This wheel takes the second reduction of a servo, 4 : 1, and passes 0.22 N m at stall to a pinion pressed into it. Its own underside is height zero.

A fixed post stands on the wheel's axis, 7.3 mm across, rising from the deck at -0.2 to 2.75; a bronze insert in it reaches 2.85. The driven pinion sits above the post. Its stub has ten turned-down hard teeth, 4.3 mm across with 3.32 mm roots, at heights 3.0 to 4.2. The driving pinion has 12 teeth, module 0.3, shift +0.4, and stands 9 mm away at -0.4 to 1.05. Above it on the same axis, from 1.2 to 4.4, turns a larger pinion 8.9 mm across. Nothing may touch the post.

The wheel runs in grease at up to 940 rpm. Make 3,000 a year.

The teeth must be low and the hub high, with a post between them, so the wheel becomes a stepped cup: a flat toothed rim with a sleeve that rises over the post and closes above it.

The sleeve is squeezed from both sides. The larger pinion allows 4.55 mm of radius, so I make it 8.8 mm across, 0.15 mm clear. The bore is 7.6 mm, again 0.15 mm from the post, which leaves a 0.6 mm wall. The roof is 1.2 mm thick.

The rim has 48 teeth, shifted inward by 0.4 modules, and is 1 mm thick, so it stops 0.2 mm under the larger pinion. It is turned from 16MnCr5, bored from its open end, broached and hobbed. Only the rim is case-hardened. The socket in the roof stays soft, with slots 4.24 mm across, so the pinion's hard teeth bite in by 0.03 mm a side.

The part in CadQuery (millimetres):

```python
"""Rear wheel."""

import math
import cadquery as cq

DECK_Z = 14.9
FACE_GAP = 0.2
PRESSURE_ANGLE, THINNING = 20, 0.02  # a tooth is thinned by this share of its module, and a mesh has both gears' thinning as backlash


class Gear:
    def __init__(self, module, teeth, shift, thinning=THINNING):
        self.module, self.teeth, self.shift, self.thinning = module, teeth, shift, thinning


REAR_WHEEL = Gear(0.3, 48, -0.4)
REAR_PINION = Gear(0.4, 10, 0.4)
REAR_WHEEL_T = 1
OUTPUT_GEAR_T = 3
PRESS = 0.02
STUB_PRESS = 0.06
CUP_D, CUP_BORE, CUP_ROOF = 8.8, 7.6, 1.2
REAR_STUB = (4.3, 3.4)


def pitch_r(gear):
    return gear.module * gear.teeth / 2


def tip_r(gear):
    return pitch_r(gear) + gear.module * (1 + gear.shift)


def root_r(gear):
    return pitch_r(gear) - gear.module * (1.25 - gear.shift)


def polar(r, degrees):
    return r * math.cos(math.radians(degrees)), r * math.sin(math.radians(degrees))


REAR_WHEEL_Z = DECK_Z + FACE_GAP
OUTPUT_GEAR_Z = REAR_WHEEL_Z + REAR_WHEEL_T + FACE_GAP
OUTPUT_GEAR_TOP = OUTPUT_GEAR_Z + OUTPUT_GEAR_T
CUP_TOP = OUTPUT_GEAR_TOP


def half_tooth(gear, r):
    """Half the angle that an involute tooth takes up at radius r."""
    pressure = math.radians(PRESSURE_ANGLE)
    at_r = math.acos(min(pitch_r(gear) * math.cos(pressure) / r, 1))
    thickness = gear.module * (math.pi / 2 + 2 * gear.shift * math.tan(pressure) - gear.thinning)
    return math.degrees(thickness / (2 * pitch_r(gear)) + math.tan(pressure) - pressure - math.tan(at_r) + at_r)


def toothed_outline(gear):
    """Involute teeth, the first on +X, each flank in two arcs."""
    root, tip = root_r(gear), tip_r(gear)
    foot = max(root, pitch_r(gear) * math.cos(math.radians(PRESSURE_ANGLE)))
    radii, pitch = [foot + (tip - foot) * (k / 4) ** 1.5 for k in range(5)], 360 / gear.teeth
    outline = cq.Workplane("XY").moveTo(*polar(root, -half_tooth(gear, root)))
    for k in range(gear.teeth):
        rising, falling = [[polar(r, k * pitch + side * half_tooth(gear, r)) for r in radii] for side in (-1, 1)]
        if foot > root:
            outline = outline.lineTo(*rising[0])
        outline = (
            outline.threePointArc(rising[1], rising[2])
            .threePointArc(rising[3], rising[4])
            .threePointArc(polar(tip, k * pitch), falling[4])
            .threePointArc(falling[3], falling[2])
            .threePointArc(falling[1], falling[0])
        )
        if foot > root:
            outline = outline.lineTo(*polar(root, k * pitch + half_tooth(gear, root)))
        outline = outline.threePointArc(polar(root, (k + 0.5) * pitch), polar(root, (k + 1) * pitch - half_tooth(gear, root)))
    return outline.close()


def stub_socket(pinion, stub_d, bore):
    """Corners of the broached hole in a soft wheel, into which its pinion's turned-down teeth bite."""
    inner, outer = bore / 2 + PRESS, (stub_d - STUB_PRESS) / 2
    return [polar(r, k * 360 / pinion.teeth + side * half_tooth(pinion, r))
            for k in range(pinion.teeth) for r, side in ((inner, -1), (outer, -1), (outer, 0), (outer, 1), (inner, 1))]


cup = cq.Workplane("XY").circle(CUP_D / 2).extrude(CUP_TOP - REAR_WHEEL_Z)
cup_bore = cq.Workplane("XY").circle(CUP_BORE / 2).extrude(CUP_TOP - CUP_ROOF - REAR_WHEEL_Z)
socket = cq.Workplane("XY").polyline(stub_socket(REAR_PINION, *REAR_STUB)).close().extrude(CUP_TOP - REAR_WHEEL_Z)

result = toothed_outline(REAR_WHEEL).extrude(REAR_WHEEL_T).union(cup).cut(cup_bore).cut(socket)
```
